The flight computer of a crop-spraying drone sits on a flat deck and needs a cover that sheds rain and spray yet lets out about 4 W of heat; 10,000 covers are needed a year. From the deck's top, the centre line and the back of the nose radar, the finned computer is 82 mm wide, 126 mm long and 27.5 mm high, centred 255 mm behind the radar, with cables rising to 45 mm; the radar's top is 15.5 mm above the deck, the battery frame begins 447 mm behind it, handle feet stand 112 mm either side, and the handles' tops, 76 mm up, should remain the highest point. Screw bosses in the deck wait at 98 mm either side, 200 and 400 mm behind the radar. The deck begins 133 mm behind the radar; ahead of it lie a crossbeam, 2.5 mm lower, and the nose frame, 172 mm wide with its top near the deck's level and a cable slot, about 49 mm wide, open in the middle. Cables pass through open ports in the deck, the largest 24 x 36 mm.

A single shell, open below, covers the computer and its cables between radar and battery frame: 439 mm long, 182 mm wide at the foot and 61.5 mm high. That leaves room over the cables and stays under the handles. It is injection moulded in PC-ABS, which is tough and takes colour in the mass, with a 2 mm wall that thickens to as much as 3 mm in the front corners.

Each level is smaller than the one below, so the shell leaves its mould without slides, and water runs off. The nose tapers in plan.

Two intakes open in the sloping front corners, just above the radar's top, where they face the airstream. A gap of 120 x 10 mm under the rear wall lets the air out past the fins. Since it lies at deck level, water on the deck can drain there too, though some may drop through the cable ports into the bay below, which has drains. Rain that falls through the intakes lands on the nose frame, ahead of the deck, and leaves under the shell's sides, where the nose frame is narrower than the shell and the crossbeam lies lower. Some may drop through the nose frame's cable slot instead; the floor there slopes forward to an opening below the radar. Four ears, 3 mm thick with 4.5 mm holes, reach the deck's bosses and stop 7 mm short of the handle feet.

The part in CadQuery (millimetres):

```python
"""Hood. The deck's top lies at z = 449.5 and the radar's back at y = -470; +y runs to the rear."""

import cadquery as cq

DRAFT = 1
CLEAR = {3: 3.4, 4: 4.5, 5: 5.5, 6: 6.6, 8: 8.4}


def corners(x, y, centre=(0, 0)):
    return [(centre[0] + i * x, centre[1] + k * y) for i, k in ((1, 1), (-1, 1), (-1, -1), (1, -1))]


def both(half):
    """A symmetric outline from its right half."""
    return [*half, *((-u, v) for u, v in reversed(half) if u)]


ARM_Z = 417
BEAM_H = 60
FRAME_TOP = ARM_Z + BEAM_H / 2
DECK_T = 2.5
DECK_TOP = FRAME_TOP + DECK_T
HOOD_WALL, HOOD_EARS = 2, corners(98, 100, (0, -170))
HOOD_ROWS = [(DECK_TOP, 91, -469, -30, 60), (477, 89, -452, -34, 54), (493, 71, -412, -42, 50), (506, 55, -362, -54, 42), (511, 44, -325, -70, 34)]


def level(z):
    """Sketch in x and y, growing along +z."""
    return cq.Workplane("XY", origin=(0, 0, z))


def outline(points, r):
    return cq.Sketch().polygon([*points, points[0]]).vertices().fillet(r).reset()


def hood_body(wall):
    """Lofted upward through plans with a tapered nose."""
    plans = []
    for k, (z, half, front, rear, nose) in enumerate(HOOD_ROWS):
        inset, drop = (wall, 0) if k == 0 else (wall, 0.6 * wall) if k == 1 else (0.6 * wall, wall)
        points = both([(nose - inset, front + inset), (half - inset, front + inset + 1.6 * (half - nose)), (half - inset, rear - inset)])
        plans.append(outline(points, 12 - inset).moved(cq.Location((0, 0, z - drop))))
    return cq.Workplane("XY").placeSketch(*plans).loft(ruled=True)


def hood_intakes():
    return (
        level(500)
        .placeSketch(outline([(64, -461), (92, -416), (77, -396), (52, -418)], 2.5))
        .extrude(-33, taper=DRAFT)
        .mirror("YZ", union=True)
    )


def hood_outlet():
    """Air and water leave under the rear wall"""
    return level(DECK_TOP - 1).center(0, HOOD_ROWS[0][3]).rect(120, 10).extrude(11, taper=3)


ears = (
    level(DECK_TOP)
    .pushPoints([(x * 0.95, y) for x, y in HOOD_EARS])
    .slot2D(98 * 0.1 + 14, 14)
    .extrude(3, taper=3)
)
ear_holes = level(DECK_TOP).pushPoints(HOOD_EARS).circle(CLEAR[4] / 2).extrude(3)

result = (
    hood_body(0)
    .union(ears)
    .cut(hood_body(HOOD_WALL))
    .cut(hood_intakes())
    .cut(hood_outlet())
    .cut(ear_holes)
)
```
